Please design the retainer for a pair of angular contact bearings at the driven end of a ball screw.

The bearings are 28 mm outside and 12 mm bore, pressed on to the screw and slid into the H7 bore of an aluminium block from one side. Their outer rings stand 0.2 mm proud of the block's face and present a flat land from 23.2 to 28 mm diameter. The face has four M3 threads, 7 mm deep, on a 30 mm square about the screw's axis. It is 62 mm wide, and reaches 24 mm above and 31 mm below the axis. A lock nut with a round nose of 17 mm diameter, 5 mm long, passes through the retainer to clamp the inner rings, and turns with the screw. Behind the nose the nut is 19 mm square.

Thrust towards the retainer peaks at 2,160 N. The bearings must not shift under it. Two screws per machine use it: 120 a year, indoors, lightly oiled.

Only the outer rings may be clamped, and harder than 2,160 N. A flat plate does this, because the rings stand proud and meet it before the block does.

It is a 40 mm square of 4 mm S235, laser-cut and tumbled. Blackening adds almost no thickness to the clamping face. The 23 mm bore lets the plate bear on the whole ring land and leaves 3 mm round the lock nut's nose. The plate is thinner than the nose is long, so the nut's square part stays outside. Four 3.4 mm holes match the threads.

Tightened to 600 N each, the screws hold 2,400 N. Half of that bends the plate across its middle: 1,200 N × (15 − 8.1) mm = 8,300 Nmm. The section left beside the bore, 17 × 4 mm, has 45 mm³, so the stress is about 180 MPa against a yield of 235 MPa. A 3 mm plate would reach 325 MPa.

The part in FreeCAD (millimetres):

```python
"""Bearing cap 16."""

import FreeCAD as App
import Part
from FreeCAD import Vector


def grid(across, along, about=(0, 0)):
    """The corners of a rectangle; two points if one side is 0."""
    return [(about[0] + u, about[1] + v) for u in sorted({-across / 2, across / 2}) for v in sorted({-along / 2, along / 2})]


CLEAR = {3: 3.4, 4: 4.5, 5: 5.5, 6: 6.6, 8: 9, 10: 11}  # ISO 273 medium
SCREW_16 = dict(fixed=(12, 28, 8))
CAP = dict(w=40, t=4, bolts=grid(30, 30))


def pad(wide, high, r, z):
    """A rectangle with corners of radius r, extruded over the span z."""
    low, top = z
    box = Part.makeBox(wide, high, top - low, Vector(-wide / 2, -high / 2, low))
    corners = [e for e in box.Edges if e.BoundBox.ZLength > (top - low) / 2]
    return box.makeFillet(r, corners)


def drill(shape, points, d, depth):
    return shape.cut([Part.makeCylinder(d / 2, depth, Vector(x, y, -depth)) for x, y in points])


def bearing_cap(screw):
    piece = pad(CAP["w"], CAP["w"], 4, (-CAP["t"], 0))
    piece = drill(piece, [(0, 0)], screw["fixed"][1] - 5, CAP["t"])
    return drill(piece, CAP["bolts"], CLEAR[3], CAP["t"])


result = bearing_cap(SCREW_16)
Part.show(result)
```
